- Carries three servo motors on the rear of a robot forearm, and closes the greased gear room there.
- Origin on the roll axis, seen from behind; x right, y up.
- Forearm face: 262 mm across. M6 threads at radius 120 mm, at 10, 40, 141, 226, 312 and 340°; 8 mm pins at 25 and 215° on the same radius.
- Motor axes: (−79.9, 4.2), (13.5, 69.7) and (9.9, −70.3), which set the gear mesh.
- Each motor: 5.8 kg, 80 mm pilot 3 mm high, flange 14 mm thick, four M6 × 25 screws on a 115 mm circle, lying on the plate's x and y directions. Its pinion is 46 mm across.
- Cable plugs pass at (−63.5, 87.4), 38 mm wide, and at (94, −8), 32 mm wide.
- Grease is filled at (48, 16).
- Motor reaction: 9 N m each. 20 plates a year.

Gear mesh depends on where the motors sit, so one plate carries all three pilots and the two pin holes, and all are bored in one clamping.

It is 12.7 mm aluminium plate. The motor screws reach 11 mm into it, 1.8 diameters, which suits M6 in 6061-T6. The loads are small: 9 N m from each motor and its overhung weight.

The outline is cut as a 264 mm disc with a 65.5 mm radius lobe round each motor, so every screw has metal outside it. The pilot seats are 80 mm wide and 4 mm deep. Inside each, a 52 mm hole lets the pinion through, so a motor can be changed with its pinion on.

The six fixing screws sink 6.5 mm into counterbores. Two holes pass the cable plugs, and an M10 × 1 port takes the grease plug.

CAD program (CadQuery, mm):

```python
"""Wrist motor plate."""

import math
import cadquery as cq

PLATE = 12.7                              # stock thickness of the cut plates


def polar(r, angle):
    return r * math.cos(math.radians(angle)), r * math.sin(math.radians(angle))


def circle_of(d, count, first=0):
    return [polar(d / 2, first + 360 * k / count) for k in range(count)]


CLEAR = {6: 6.6}
COUNTERBORE = {6: 11}
LEAD_IN = 0.6           # chamfer at the mouth of a seat

PLUG_WAY, SHARED_WAY = 32, 38       # holes that pass a motor's 27 power plug beside one other lead, or beside three
SMALL_PILOT, SMALL_CIRCLE, SMALL_SCREW = 80, 115, 6

MODULE = 2
PINION_TEETH = 21

TUBE_OUTSIDE = 262
BACK_BOLTS, BACK_PINS = [polar(120, a) for a in (10, 40, 141, 226, 312, 340)], [polar(120, 25), polar(120, 215)]
WRIST_TEETH = {"A4": 59, "A5": 50, "A6": 50}
WRIST_MOTORS = {"A4": (177, 45), "A5": (79, 45), "A6": (278, -45)}     # angle round A4, turn of the case
LEAD_HOLES = [(polar(108, 126), SHARED_WAY), ((94, -8), PLUG_WAY)]      # for the leads of A4 and A5, and of A6
WRIST_GREASE = (48, 16)


def pinion_spot(axis):
    """Where a pinion stands that meshes with the wheel of this axis."""
    return polar(MODULE * (WRIST_TEETH[axis] + PINION_TEETH) / 2, WRIST_MOTORS[axis][0])


PASS_D = 52             # lets a pinion through

spots = [pinion_spot(axis) for axis in WRIST_MOTORS]
motor_screws = [
    (pinion_spot(axis)[0] + x, pinion_spot(axis)[1] + y)
    for axis, (_, turn) in WRIST_MOTORS.items()
    for x, y in circle_of(SMALL_CIRCLE, 4, 45 + turn)
]

plate = cq.Workplane("XY").circle(TUBE_OUTSIDE / 2 + 1).extrude(PLATE)
for spot in spots:
    plate = plate.union(cq.Workplane("XY").center(*spot).circle(SMALL_CIRCLE / 2 + 8).extrude(PLATE))

# motor seats
plate = (
    plate.faces(">Z").workplane(origin=(0, 0, PLATE))
    .pushPoints(spots).cboreHole(PASS_D, SMALL_PILOT, 4)
)
plate = (
    plate.faces(">Z").edges("%CIRCLE")
    .filter(lambda e: abs(e.radius() - SMALL_PILOT / 2) < 0.01)
    .chamfer(LEAD_IN)
)

# holes for the leads, screws, grease and pins
plate = plate.faces(">Z").workplane(origin=(0, 0, PLATE))
for spot, d in LEAD_HOLES:
    plate = plate.pushPoints([spot]).hole(d)
plate = (
    plate.pushPoints(motor_screws).hole(SMALL_SCREW)
    .pushPoints(BACK_BOLTS).cboreHole(CLEAR[6], COUNTERBORE[6], 6.5)
    .pushPoints([WRIST_GREASE]).hole(10)
    .pushPoints(BACK_PINS).hole(8)
)

result = plate
```
